- Closes the top of a round shroud over a navigation laser on a robot's mast, about 1.9 m above the floor.
- Shroud: aluminium tube, 150 mm outside, 3 mm wall, open at the top.
- The laser's head, 95 mm across, stands up through the middle. Its wider body, 104 mm, ends 5 mm below the tube's upper edge.
- Shroud and lid are lowered over the head together after the laser is levelled. Levelling can shift the head 1 mm sideways.
- It carries nothing but a cleaner's hand.
- Indoor use, painted with the shroud; 50 a year.

The lid hides the laser's body and must not touch its head. A flat ring does that. It is laser cut from 3 mm 5052 sheet, tumbled to take off the sharp edges, and welded to the tube. Aluminium is needed for that weld, and 3 mm matches the tube's wall, so both edges heat alike.

The hole is 98 mm. That leaves 1.5 mm round the 95 mm head: the 1 mm from levelling and 0.5 mm more. A tighter hole could rub after levelling; a hole over 104 mm would show the body's edge.

The outside is 150 mm, flush with the tube, so the dressed weld disappears under the paint. The lid lies on the tube's end, which keeps its underside 5 mm above the laser's body.

The model, in build123d:

```python
"""Shroud lid."""

from build123d import *

SHROUD_D = 150
SHROUD_LID_T = 3
HEAD_D = 95


def boss(d, z, at=((0, 0),), plane=Plane.XY, mode=Mode.ADD):
    with BuildSketch(plane.offset(z[0])) as sketch:
        with Locations(*at):
            Circle(d / 2)
    extrude(sketch.sketch, amount=z[1] - z[0], dir=plane.z_dir, mode=mode)


def holes(d, z, at=((0, 0),), plane=Plane.XY):
    boss(d, z, at, plane, Mode.SUBTRACT)


bore = HEAD_D + 3
outside = SHROUD_D
length = SHROUD_LID_T
lead_in = 0

with BuildPart() as part:
    boss(outside, (0, length))
    holes(bore, (0, length))
    if lead_in:
        chamfer(part.edges().filter_by(GeomType.CIRCLE).group_by(Axis.Z)[-1], lead_in)

result = part.part
```
